- An arbor in a clock train: the centre wheel drives it and it carries the next wheel. It turns eight times an hour.
- Datum: the front plate's inner face. The plates are 16.5 mm apart and 1.2 mm thick, with 0.65 mm holes. End play 0.1 to 0.3 mm.
- Centre wheel: 64 teeth, module 0.3, 20° involute, shift -0.65, between 13.2 and 14.0 mm, its axis 10.8 mm away. Ratio 8:1.
- The carried wheel sits on a collet with a 1.5 mm bore, 3 mm long, which is pressed on from the front and must stop with its back end at 9.1 mm.
- Another wheel's rim passes 1.05 mm from this axis, between 5.0 and 5.5 mm.
- Tooth force up to 1.7 N, always the same way.
- Oiled pivots, some dust. 20,000 a year.

Eight leaves meet every tooth of the wheel over and over, in dust, so the wear is here. I cut arbor and leaves from one piece of tool steel O1: turned, hobbed, hardened, then ground on pivots and seat.

With eight leaves a standard involute would be undercut, so the profile is shifted by +0.5, which makes the tips 3.18 mm across. The leaves run from 9.1 to 14.5 mm. That covers the centre wheel with 0.5 mm to spare, and their front end is the shoulder the collet stops against.

The collet's seat is 1.52 mm, 0.02 mm tight. Elsewhere the arbor is 1.4 mm, which clears the passing rim by 0.35 mm. Everything beside the leaves lies under their 1.95 mm root, so the hob runs out freely.

Shoulders at 0.1 and 16.4 mm leave 0.2 mm of end play. The 0.61 mm pivots see about 1.4 N at the back, some 32 MPa in bending.

The part in CadQuery (millimetres):

```python
"""Third pinion."""

from math import acos, cos, degrees, pi, radians, sin, tan
import cadquery as cq


def polar(r, angle):
    return r * cos(radians(angle)), r * sin(radians(angle))


PLATE_T = 1.2
GAP = 16.5
SHAKE = 0.1
PLATE_BACK = GAP + PLATE_T
TIGHT, FREE = 0.02, 0.04  # shafts over or under their holes
PIVOT = 0.65
SEAT = 1.5
CENTRE_PAIR = (0.3, 64, 8)
SHIFT, LEAF_ADDENDUM, BACKLASH = 0.5, 0.8, 0.04
TRAIN_T = 0.5
BOSS_LENGTH = 2 * SEAT
BOSS_LIP = 0.2
THIRD_Z = 8.4
CENTRE_Z = 13.2


def steps(start, *rows, lead=0.1):
    """Outline (radius, z) of a stepped round piece from rows of (diameter, up to z), its ends chamfered."""
    points = []
    for d, end in rows:
        points += [(d / 2, start), (d / 2, end)]
        start = end
    (r0, z0), (r1, z1) = points[0], points[-1]
    return [(r0 - lead, z0), (r0, z0 + lead), *points[1:-1], (r1, z1 - lead), (r1 - lead, z1)]


def pivoted(*rows):
    """An arbor between the plates, with a pivot at each end."""
    return steps(0.3 - PLATE_T, (PIVOT - FREE, SHAKE), *rows, (PIVOT - FREE, PLATE_BACK - 0.4))


BODY, HUB, END = SEAT - 0.1, SEAT + TIGHT, GAP - SHAKE
shoulder = THIRD_Z + TRAIN_T + BOSS_LIP
THIRD_PINION = pivoted((BODY, shoulder - BOSS_LENGTH), (HUB, shoulder), (BODY, END))


def turned(outline):
    return (
        cq.Workplane("XZ")
        .polyline([(0, outline[0][1]), *outline, (0, outline[-1][1])])
        .close()
        .revolve(360, (0, 0, 0), (0, 1, 0))
    )


def teeth(pair, z):
    """Section of a pinion, with a tooth on +x."""
    module, count = pair[0], pair[2]
    pressure = radians(20)
    base = module * count / 2 * cos(pressure)
    root = module * (count / 2 + SHIFT - 1.25)
    tip = module * (count / 2 + SHIFT + LEAF_ADDENDUM)
    thick = (pi / 2 + 2 * SHIFT * tan(pressure) - BACKLASH / module) / count + tan(pressure) - pressure

    def flank(r, side, ahead=0):
        roll = acos(min(base / r, 1))
        return polar(r, ahead + side * degrees(thick - tan(roll) + roll))

    middle = (base + tip) / 2
    pitch = 360 / count
    section = cq.Workplane("XY", origin=(0, 0, z)).moveTo(*flank(root, -1))
    for k in range(count):
        ahead = k * pitch
        section = (
            section.lineTo(*flank(base, -1, ahead))
            .threePointArc(flank(middle, -1, ahead), flank(tip, -1, ahead))
            .threePointArc(polar(tip, ahead), flank(tip, 1, ahead))
            .threePointArc(flank(middle, 1, ahead), flank(base, 1, ahead))
            .lineTo(*flank(root, 1, ahead))
            .threePointArc(polar(root, ahead + pitch / 2), flank(root, -1, ahead + pitch))
        )
    return section.close()


leaves = teeth(CENTRE_PAIR, shoulder).extrude(CENTRE_Z + 1.3 - shoulder)

result = turned(THIRD_PINION).union(leaves)
```
